A plastic strap clamps the welding cables at the robot's elbow. Plastic creeps under screw heads and bows between them; we need something on top that prevents both.

Take the middle of the strap's flat top as datum. That top is 100 mm long and 16 mm wide. Two M6 × 80 screws pass down through it at ±44 mm. From the top it is 66 mm to the arm's threads, which are 12 mm deep. At −16 mm the strap is only 7 mm thick, over a conduit's guide. At +24 mm the cables push it up with as much as 200 N.

The place is open to dust and spatter. Build rate: 300 robots a year, one clamp in each.

Two washers would protect the plastic under the heads but leave the 7 mm web free to bow. One steel strip across both screws does both jobs.

It is 4 mm S235, laser-cut to the strap's own 100 × 16 mm, with 6.6 mm holes at ±44 mm. If it carried the cables' push alone, the bending moment would be 200 N × 20 × 68 / 88 = 3.1 N·m. On a section of 16 × 4² / 6 = 43 mm³ that is 72 MPa, well under the steel's yield of 235 MPa.

With 4 mm added, the 80 mm screws still reach 10 mm into the 12 mm threads.

The corners have 3 mm radii. The strip is tumbled to take off the laser's burr, then powder-coated.

The part in CadQuery (millimetres):

```python
"""Clamp plate."""

import cadquery as cq

CLEAR = {3: 3.4, 4: 4.5, 5: 5.5, 6: 6.6, 8: 9, 10: 11, 12: 13.5, 14: 15.5, 16: 18}
CLAMP_SPAN = 88
CLAMP_THICK = 16

CLAMP_PLATE, CLAMP_HALF = 4, CLAMP_SPAN / 2 + 6

result = (
    cq.Workplane("XY")
    .rect(CLAMP_THICK, 2 * CLAMP_HALF)
    .extrude(CLAMP_PLATE)
    .edges("|Z")
    .fillet(3)
    .faces(">Z")
    .workplane(origin=(0, 0, CLAMP_PLATE))
    .pushPoints([(0, -CLAMP_SPAN / 2), (0, CLAMP_SPAN / 2)])
    .hole(CLEAR[6])
)
```
